Each slot of a servo motor's stator needs insulation between its iron and the two coil sides in it. Distances are from the motor's axis.

Requirements:
- Teeth 5.8 mm wide at 30° pitch; the slot runs from 20.6 to 34 mm along each tooth, with 0.5 mm corners and a 2.8 mm mouth
- Stack 51.8 mm long, with a plastic saddle 3.5 mm high on each tooth at both ends
- A 2 mm needle winds through the mouth and must not touch bare iron
- The finished coils start at 21.1 mm and leave 2.4 mm between them
- Winding up to 143 °C, class H wanted; 400 V drive
- As little copper room lost as possible
- 240,000 a year

Every 0.1 mm here comes off the copper, so the liner is one piece of 0.25 mm PPSU film, laser cut flat and folded hot over a form of the slot. It follows both teeth and the yoke, with the slot's own corner radii. PPSU stays stiff well above the winding's 143 °C, but its life at class H heat is to be tested.

It is 57.8 mm long, 3 mm more than the stack at each end. That laps the saddles, so no coil side faces a bare iron edge.

Two flaps of about 4 mm do two jobs. During winding they line the mouth and leave 2.8 − 0.5 = 2.3 mm for the needle. Afterwards they are tucked up between the coils, where they wrap the coils' inner corners. The shape drawn is this final one, with 1.9 mm left between the flaps for resin.

The part in CadQuery (millimetres):

```python
"""Slot liner. Its two flaps line the slot's mouth while the needle winds, and are then tucked up between the coils."""

import math
import cadquery as cq

TEETH = 12
SHEET = 0.35
SHEETS = 148
TOOTH_W = 5.8
TIP_AT = 20.6
YOKE_AT = 34
SLOT_R = 0.5
LINER_T, LINER_FLAP, LINER_OVER = 0.25, 4, 3  # it wraps the coils' inner corners and laps the end insulators
COIL_GAP = 2.4
STACK_L = SHEET * SHEETS
LINER_L = STACK_L + 2 * LINER_OVER
TOOTH_ANGLE = 360 / TEETH


def slot_wall(inset, gap):
    """One side of the slot that lies about +X, inset from the iron: under the tooth's tip from the edge of a middle gap, and along the tooth to the yoke."""
    turn, half = cq.Location((0, 0, 0), (0, 0, 1), -TOOTH_ANGLE / 2), math.radians(TOOTH_ANGLE / 2)
    lip = ((TIP_AT + inset) * math.sin(half) - gap / 2) / math.cos(half)
    corners = [(TIP_AT + inset, lip), (TIP_AT + inset, TOOTH_W / 2 + inset), (YOKE_AT - inset, TOOTH_W / 2 + inset)]
    return [(turn * cq.Location((*c, 0))).toTuple()[0][:2] for c in corners], ((YOKE_AT - inset) / math.cos(half), 0)


def liner_corners(inset):
    """Corners (u, v) or (u, v, corner radius) of one face of the liner."""
    (fold, tip, root), middle = slot_wall(inset, COIL_GAP - 2 * (LINER_T - inset))
    side = [(TIP_AT + SLOT_R + LINER_FLAP, fold[1]), *[(*corner, SLOT_R - inset) for corner in (fold, tip, root)]]
    return side + [(*middle, SLOT_R - inset)] + [(c[0], -c[1], *c[2:]) for c in reversed(side)]


corners = liner_corners(0) + liner_corners(LINER_T)[::-1]
liner = cq.Workplane("XY").polyline([c[:2] for c in corners]).close().extrude(LINER_L)

for inset in (0, LINER_T):
    rounded = [c[:2] for c in liner_corners(inset) if len(c) == 3]
    liner = (
        liner.edges("|Z")
        .filter(lambda e: any(math.dist(e.Center().toTuple()[:2], c) < 0.01 for c in rounded))
        .fillet(SLOT_R - inset)
    )

result = liner
```
